Each pole of a 75 kVA transformer needs a conductor from the site's cable lug, in front of an insulating board, to the coil's lug behind it.

In mm, from midway between two M5 screws on the board's front face:
- The screws are 8 above and below.
- The site's lug faces forward on an M10 bolt 35 below. The bolt's head sits in a 23 wide pocket in the board, and this part must shut it in.
- The coil's lug lies against an upright face 25 to the right, on an M10 bolt 38 behind.
- The way through the board is a slot 13 wide and 36 high, centred 20 to the right.
- Both bolts have square necks, 10.4 wide and 4 long, and nothing else stops them turning. Washers are 25 across.
- Neighbours repeat every 55 sideways, with at least 10 between live metal.
- It carries 114 A in air at 80 °C.
- Yearly need: 2,400.

One piece of copper runs from lug to lug, so there is no extra joint to heat up. It is laser cut from 5 mm half-hard ETP copper as an L, and one leg is bent back through the board. Tin keeps the contact faces from oxidising.

The bar is 30 mm wide. That supports the whole 25 mm washer, and covers the bolt's pocket with 3.5 mm to spare on each side. The current density is 114 / (30 × 5) = 0.76 A/mm², and 1.2 beside a bolt hole.

Square holes of 10.8 mm hold the bolts' necks. The bar is 1 mm thicker than a neck is long, so the neck stays below the surface and the nut presses the lug onto copper.

The bend has an inside radius of 5 mm, one thickness. It starts in line with the edge of the lower leg, which therefore stays flat under the site's lug. From side to side the bar takes 40 mm, which leaves 15 mm to its neighbour.

CAD program (build123d, mm):

```python
"""Terminal bar. The site's lug lies on its face; its tail passes through the board to the coil's lead. Square holes keep the studs from turning.
Drawn lying on its back: y points up the board and z forward out of its face, so STUD_Z, a height, is set off along y."""

from build123d import *

CLEAR = {3: 3.2, 4: 4.5, 5: 5.5, 6: 6.6, 8: 9, 10: 11, 12: 13.5}  # clearance holes
STUD_Z = -35
BAR_W, BAR_T, BAR_SCREWS, TAIL_STUD = 30, 5, 16, 38  # the last behind the board's face
TAIL_X = BAR_W / 2 + BAR_T  # inner face of a bar's tail
SQUARE_HOLE = 10.8
UP = (Align.CENTER, Align.CENTER, Align.MIN)


def bent(t, *points):
    """Section of a sheet of thickness t, bent along this middle line."""
    with BuildSketch() as section:
        with BuildLine():
            FilletPolyline(*points, radius=1.5 * t)
        trace(line_width=t)
    return section.sketch


mid = BAR_T / 2
with BuildPart() as bar:
    with Locations((0, STUD_Z / 2)):
        Box(BAR_W, BAR_W - STUD_Z, BAR_T, align=UP)
    with BuildSketch(Plane.XZ):
        add(bent(BAR_T, (0, mid), (TAIL_X + mid, mid), (TAIL_X + mid, -TAIL_STUD - BAR_W / 2)))
    extrude(amount=BAR_W / 2, both=True)
    with Locations((0, STUD_Z), (TAIL_X, 0, -TAIL_STUD)):
        Box(SQUARE_HOLE, SQUARE_HOLE, SQUARE_HOLE, mode=Mode.SUBTRACT)
    with GridLocations(0, BAR_SCREWS, 1, 2):
        Hole(CLEAR[5] / 2)

result = bar.part
```
